Side window for a boat's helm console; two a boat, 48 a year.

Sizes in mm from the opening's lower after corner, forward and up:
- The opening is 155 wide at the bottom and 31.5 at the top, 495 up. The after edge is upright, the front edge leans aft, and corner radii are 12.
- Tubes stand 24 outside the opening's front and after edges; the pane lies between them.
- It lies on a flat rubber seal and is held by M4 screws with sealing washers. After row: 8 behind the edge, at heights 39, 178, 317 and 456. Front row: at the same heights, 153, 119, 84 and 50 forward.
- Spray, sun, and 50 °C of temperature change.
- The helmsman looks through it.

Acrylic is clear, stands sunlight and can be laser-cut to this odd shape with its holes in one step. Glass would have to be ordered cut and toughened.

The pane overlaps the opening by 20 mm all round. That is as much as the tubes allow with 4 mm to spare, and it leaves 12 mm from each screw's centre to the edge.

Acrylic grows about 0.07 mm per metre and degree. The outermost screws are some 210 mm from the middle in height, so 50 °C moves them 0.7 mm. The holes are therefore 6 mm for M4 screws, 1 mm free each way, and the washers cover them. Thickness is 6 mm. A flat pane has no hand, so one shape serves both sides.

CAD program (CadQuery, mm):

```python
"""Side pane. x runs aft and y up; the opening's lower after corner is at x = -1443.05, y = 1905."""

import math
import cadquery as cq


def cos(angle):
    return math.cos(math.radians(angle))


def tan(angle):
    return math.tan(math.radians(angle))


PLATE = 4.76
CROWN = [(-8100, 1408), (-6400, 1440), (-4600, 1458), (-1050, 1362), (50, 872)]
FRONT_LEG_X = -1775
FRONT_LEAN = 14
FRONT_LEG_D = 44.45
MID_LEG_X, MID_LEG_D = -1400, 38.1
ROOF_Z = 2430
WINDOW_MARGIN, WINDOW_SILL, PANE_LAP, PANE_T = 24, 1905, 20, 6
WINDOW_CORNER_R = 12
PANE_SCREW_OUT = 8
PANE_HOLE = 6


def on_deck(x):
    """The x and z of the deck's top on the centreline, square out from the crown at x."""
    k = sum(x > knuckle for knuckle, _ in CROWN[1:-1])
    (x0, z0), (x1, z1) = CROWN[k:k + 2]
    run, rise = x1 - x0, z1 - z0
    length = math.hypot(run, rise)
    return x - PLATE * rise / length, z0 + (x - x0) * rise / run + PLATE * run / length


FRONT_X, FRONT_Z = on_deck(FRONT_LEG_X)  # through the front legs


def front_x(z, behind=0):
    """Where the console's front passes this height, or a parallel so far behind it."""
    return FRONT_X + (z - FRONT_Z) * tan(FRONT_LEAN) + behind / cos(FRONT_LEAN)


WINDOW_HEAD = ROOF_Z - 1.25 * WINDOW_MARGIN
WINDOW_AFT = MID_LEG_X - MID_LEG_D / 2 - WINDOW_MARGIN


def spaced(start, end, count):
    """The middles of so many equal shares."""
    return [start + (end - start) * (k + 0.5) / count for k in range(count)]


SIDE_PANE_SCREWS = [
    (x, z)
    for z in spaced(WINDOW_SILL - 30, WINDOW_HEAD + 30, 4)
    for x in (front_x(z, FRONT_LEG_D / 2 + WINDOW_MARGIN - PANE_SCREW_OUT), WINDOW_AFT + PANE_SCREW_OUT)
]

side_window = [
    (WINDOW_AFT, WINDOW_SILL),
    (WINDOW_AFT, WINDOW_HEAD),
    (front_x(WINDOW_HEAD, FRONT_LEG_D / 2 + WINDOW_MARGIN), WINDOW_HEAD),
    (front_x(WINDOW_SILL, FRONT_LEG_D / 2 + WINDOW_MARGIN), WINDOW_SILL),
]

result = (
    cq.Workplane("XY")
    .polyline(side_window)
    .close()
    .offset2D(PANE_LAP, "intersection")
    .extrude(PANE_T)
    .edges("|Z")
    .fillet(WINDOW_CORNER_R + PANE_LAP)
    .faces(">Z")
    .workplane(origin=(0, 0, 0))
    .pushPoints(SIDE_PANE_SCREWS)
    .hole(PANE_HOLE)
)
```
